A field robot hangs from a tractor's top link by a steel cross beam, and this part joins each end of that beam to an aluminium rail 60 mm high; 24 are needed a year. Measured forward from the rail's rear end along its centreline, the beam (100 mm long in that direction, 60 mm high, 4 mm wall) is centred at 58 mm, and four M12 bolts pass through the rail at 140, 195, 250 and 330 mm, each drawn to 50 kN. Sleeves welded into the hollow rail take that clamping, and a steel shim 1 to 5 mm thick lies between the plate and the rail. A 2 g bump pulls 25 kN along the rail at each end of the beam, outdoors, and the joint must not slip.

The joint has to carry 25 kN by friction. At 0.15, four bolts at 50 kN hold 30 kN, so the plate's job is to stay flat and spread that clamping. I use 8 mm S355, which welds directly to the steel beam.

The plate is 360 × 76 mm. That leaves 8 mm round the beam's top, bottom and rear for a fillet weld, and 30 mm ahead of the foremost bolt. Across a 13.5 mm hole, (76 − 13.5) × 8 = 500 mm² remains, so the full pull makes only 50 MPa. If the joint ever slipped, each bolt would press on its hole with 65 MPa.

The outline is laser-cut with 8 mm corners. The holes are drilled after welding, from the hitch's jig, because weld shrinkage would move holes cut earlier. The clamped faces stay free of paint to keep their friction.

The model, in CadQuery:

```python
"""Top beam plate.

x runs rearward along the rail, whose rear end is at x = 1760 and whose centreline is at y = 1060; z is the plate's thickness.
"""

import cadquery as cq


def grid(xs, ys):
    return [(x, y) for x in xs for y in ys]


CLEAR = {3: 3.4, 4: 4.5, 5: 5.5, 6: 6.6, 8: 9, 10: 11, 12: 13.5}
RAIL = 60
UPPER_Z = 1060
RAIL_REAR = 1760
TOP_BOLT_X = (1430, 1510, 1565, 1620)
TOP_PLATE_T, TOP_PLATE_EDGE = 8, 8  # the edge stands round the beam for its fillet weld

TOP_BOLTS = grid(TOP_BOLT_X, [UPPER_Z])

front = TOP_BOLT_X[0] - RAIL / 2
plate = (
    cq.Workplane("XY")
    .center((RAIL_REAR + front) / 2, UPPER_Z)
    .rect(RAIL_REAR - front, RAIL + 2 * TOP_PLATE_EDGE)
    .extrude(TOP_PLATE_T)
    .edges("|Z")
    .fillet(8)
    .faces(">Z")
    .workplane(origin=(0, 0, TOP_PLATE_T))
    .pushPoints(TOP_BOLTS)
    .hole(CLEAR[12])
)

result = plate
```
